The flat detector of an operating-room X-ray machine hangs from a plate of 470 x 372 x 10 mm and needs an upper cover that turns with it, 120 a year. Take the plate's top as datum. Four M6 spacers on it end 10 mm up, at 390 x 300 mm centres. A fixed drum, 228 mm in diameter at its foot, begins 15 mm up, and stop pins on a radius of 93 mm, 10 mm thick, reach down from it past the cover. The cover's rim lies 45 mm below the datum, where a rubber skirt closes the gap to a floating guard with an outline of 512 x 405 mm. Each side carries a stuck-on keypad, 170 mm long and 38 mm high, whose lead must pass inside. The cover is wiped with disinfectant many times a day and must be flame-rated.

The cover is a shallow tray, rim down, formed from flame-rated ABS sheet with a 3 mm wall. One smooth piece is easy to wipe.

The rim takes the guard's outline of 512 x 405 mm. From there the walls rise 58 mm and lean in by 7 degrees, far more than the mould needs, which turns the keys a little upward. The top edge is rounded over only about 7 mm, so a flat band remains that is high enough for the 38 mm keypads. A 6 mm hole in each side passes the lead.

The top lies 13 mm above the datum, which leaves 2 mm to the fixed drum while the detector turns. Its opening is 204 mm across: wide enough for the stop pins, whose outer edge runs on a radius of 98 mm, and small enough for the drum to hide the cut. Four screws hold the flat top to the spacers.

The part in CadQuery (millimetres):

```python
"""Detector housing. It is drawn the way up it hangs, about the axis it turns on; the plate's top, the datum, lies at z = 621."""

import math
import cadquery as cq

WALL = 3
RIM_GAP = 0.12  # a trimmed rim stands clear of what it meets
DETECTOR, DETECTOR_Z, DETECTOR_LEAN = (512, 405), (482, 546, 576, 634), 7  # heights: the guard's underside, the rubber skirt's lower and upper edge (the cover's rim), and the cover's top
BLEND, EDGE = 32, 7
TAIL_HOLE = 6  # for the leads of keypads and switching strips
DRUM_D = 236
HUB_Z = (621, 752)
SCREW_CLEAR = 6.6  # M6, ISO 273


def towards(a, b, distance):
    return a + (b - a).normalized() * distance


def blended_ring(by, z):
    """Start and middle of each blend and each straight round the outline, moved in by a size."""
    x, y = (size / 2 - by for size in DETECTOR)
    blend = max(BLEND - by, 8)
    corners = [cq.Vector(*p, z) for p in ((-x, -y), (x, -y), (x, y), (-x, y))]
    out = []
    for k, corner in enumerate(corners):
        after = corners[(k + 1) % 4]
        a, b = towards(corner, corners[k - 1], blend), towards(corner, after, blend)
        out += [a, (a + corner * 2 + b) * 0.25, b, (b + towards(after, corner, blend)) * 0.5]
    return out


def blended_column(foot, corner, end):
    """The drafted wall and the blended edge over one point of the rim."""
    a, b = towards(corner, foot, EDGE), towards(corner, end, EDGE)
    return [foot, (foot + a) * 0.5, a, (a + corner * 2 + b) * 0.25, b]


def poles(line):
    """Bezier poles of the parabolas through a line of starts and middles."""
    return [p * 2 - (line[k - 1] + line[(k + 1) % len(line)]) * 0.5 if k % 2 else p for k, p in enumerate(line)]


def tangents(line, closed):
    hull, last = poles(line), len(line) - 1
    out = []
    for k in range(len(line)):
        a, b = (k - 1, (k + 1) % len(line)) if closed else (max(k - 1, 0), min(k + 1, last))
        if k % 2:
            out.append(hull[b] - hull[a])
        else:
            way = cq.Vector(0, 0, 0)
            if b != k:
                way = way + (hull[b] - hull[k]).normalized()
            if a != k:
                way = way + (hull[k] - hull[a]).normalized()
            out.append(way)
    return out


def ring_edges(row):
    """The parabolas round a closed row of poles."""
    return [cq.Edge.makeBezier(row[j:j + 3]) for j in range(0, len(row) - 1, 2)]


def skin(wall=0.0):
    """Faces and rim of the cover's surface, or of the surface one wall inside it."""
    rim, top = DETECTOR_Z[2:]
    lean = (top - rim) * math.tan(math.radians(DETECTOR_LEAN))
    rings = [blended_ring(0, rim), blended_ring(lean, top), blended_ring(lean + 2.1 * EDGE, top)]
    columns = [blended_column(*column) for column in zip(*rings)]
    rows = [list(row) for row in zip(*columns)]
    ups = [tangents(column, False) for column in columns]
    rows = [
        [p - way.cross(ups[j][i]).normalized() * wall for j, (p, way) in enumerate(zip(row, tangents(row, True)))]
        for i, row in enumerate(rows)
    ]

    # the rim and the foot of the blended edge each lie level
    heights = [p.z for p in rows[2]]
    for i, z in ((0, rim + RIM_GAP), (2, (min(heights) + max(heights)) / 2)):
        slides = [ups[j][i] * ((z - p.z) / ups[j][i].z) for j, p in enumerate(rows[i])]
        rows[i] = [p + s for p, s in zip(rows[i], slides)]
        rows[i + 1] = [p + s * 0.25 for p, s in zip(rows[i + 1], slides)]
    net = [[*row, row[0]] for row in zip(*(poles(column) for column in zip(*[poles(row) for row in rows])))]

    # drafted walls
    walls = [cq.Face.makeRuledSurface(a, b) for a, b in zip(ring_edges(net[0]), ring_edges(net[2]))]

    # blended edge and flat top
    steps = 10
    sections = []
    for t in (k / steps for k in range(steps + 1)):
        row = [a * (1 - t) ** 2 + b * (2 * t * (1 - t)) + c * t ** 2 for a, b, c in zip(*net[2:5])]
        sections.append(cq.Wire.assembleEdges(ring_edges(row)))
    crown = cq.Workplane(obj=cq.Solid.makeLoft(sections)).faces("not <Z").vals()

    return walls + crown, cq.Wire.assembleEdges(ring_edges(net[0]))


# The cover, with one even wall, open at the rim
(outside, rim), (inside, mouth) = skin(), skin(WALL)
faces = outside + inside + [cq.Face.makeFromWires(rim, [mouth])]
cover = cq.Solid.makeSolid(cq.Shell.makeShell(faces))

# Detector opening and housing screws
through = DETECTOR_Z[3] + 1 - HUB_Z[0]
opening = cq.Workplane("XY", origin=(0, 0, HUB_Z[0])).circle(DRUM_D / 2 - 16).extrude(through)
screws = (
    cq.Workplane("XY", origin=(0, 0, HUB_Z[0]))
    .rarray(2 * 195, 2 * 150, 2, 2)
    .circle(SCREW_CLEAR / 2)
    .extrude(through)
)
result = cq.Workplane(obj=cover).cut(opening, clean=False).cut(screws, clean=False)

# Keypad tails, square to the leaning walls
for k in range(4):
    tail = (
        cq.Workplane("YZ", origin=(-WALL - 1, 0, 0))
        .center(-14, 27)
        .circle(TAIL_HOLE / 2)
        .extrude(WALL + 2)
        .rotate((0, 0, 0), (0, 1, 0), -DETECTOR_LEAN)
        .translate((DETECTOR[k % 2] / 2, 0, DETECTOR_Z[2]))
        .rotate((0, 0, 0), (0, 0, 1), 90 * k)
    )
    result = result.cut(tail, clean=False)
```
